- Seals the long side of a steel lid over a robot's electrics against spray and melting snow.
- It lies on a flat flange, 24 mm wide and 1,058 mm long.
- Five threaded inserts, 11 mm across, stand 4 mm above the flange. They are 30, 300, 580, 840 and 1,030 mm from its front end, and 14 mm from its inner edge.
- Screws draw the lid down on to these inserts, so the closed gap is 4 mm.
- The lid is opened for service and must seal again, down to -15 °C.
- Yearly need: 400.

The inserts fix the gap at 4 mm, whatever the screws' torque. The seal has to be thicker than that by a known amount. I take 6 mm foam, which is squeezed by a third; a 4 mm sheet would only touch.

Closed cells keep water from soaking through, and an EPDM foam stays springy in frost, so it recovers when the lid is opened.

The strip covers the whole flange, 24 x 1,058 mm, and is cut flat from sheet. Five 11 mm holes fit closely round the inserts. The lid can then sit on metal at each screw, with foam all round it.

CAD program (OpenSCAD, mm):

```openscad
// Lid gasket. The origin lies beside it: its inner edge is x = 152, its front end y = -520, and its underside z = 0.

$fn = 96;

HULL_X = 180;
HULL_T = 2;
HULL_FLANGE = 24;
LID_FRONT = -525;
CORNER_Y = 540;
CLINCH_D = 11;
GASKET_T = 6;
LID_SCREW_X = 166;
LID_SCREW_Y = [-490, -220, 60, 320, 510];

// From a fold's outer corner to where its radius begins; every inside radius is one thickness.
function setback(angle, t) = 2 * t * tan(abs(angle) / 2);

FLANGE_X = [HULL_X - setback(90, HULL_T) - HULL_FLANGE, HULL_X - setback(90, HULL_T)];
FLANGE_Y = [LID_FRONT + 5, CORNER_Y - 2];

module holes(points, d) {
    for (p = points)
        translate(p) circle(d = d);
}

module rect(x0, y0, x1, y1) {
    translate([x0, y0]) square([x1 - x0, y1 - y0]);
}

linear_extrude(GASKET_T)
    difference() {
        rect(FLANGE_X[0], FLANGE_Y[0], FLANGE_X[1], FLANGE_Y[1]);
        holes([for (y = LID_SCREW_Y) [LID_SCREW_X, y]], CLINCH_D);
    }
```
